In a robot reducer, caged rollers run on a crankshaft's eccentric and must not creep off it sideways. This part stops them.

- It is clamped between the eccentric's end face and the back of a taper bearing's inner ring, 19.9 mm across. The gap is 1 mm.
- Shaft: the corner at the eccentric's face is a 0.5 mm radius that runs out at 12.4 mm diameter, centred on the shaft axis.
- The eccentric stands 0.9 mm off that axis. So does the roller cage, whose rim starts at 21.5 mm diameter.
- The disc around the rollers has a 26.5 mm bore, also 0.9 mm off axis. The part must not rub on the disc.
- The cage rubs lightly on it, in grease, while the crank turns at up to 600 rpm. The cage rolls along with the crank, so it slides on the part at only about 340 rpm.
- Each reducer needs four: 200,000 a year.

The part turns with the crank while the cage slides on it, so it needs hard, smooth faces and an even thickness. Hardened spring strip has all of these as bought. A flat ring is blanked from it and tumbled to take off the burr, with no heat treatment afterwards.

The outside diameter is caught between two limits. On the side of the throw, the cage rim starts 10.75 + 0.9 = 11.65 mm from the shaft axis. On the other side, the disc's bore comes in to 13.25 - 0.9 = 12.35 mm. A radius of 12.25 mm holds the cage by 0.6 mm and still stays inside the bore, so it never reaches the disc's face.

The 12.4 mm hole centres on the end of the shaft's corner radius. No separate locating step is needed.

CAD program (CadQuery, mm):

```python
"""Thrust washer."""

import cadquery as cq

WASHER_ID, WASHER_OD, WASHER_T = 12.4, 24.5, 1  # it centres on the radius at the crank's shoulder
bore = WASHER_ID
outside = WASHER_OD
thickness = WASHER_T

result = (
    cq.Workplane("XY")
    .circle(outside / 2)
    .circle(bore / 2)
    .extrude(thickness)
)
```
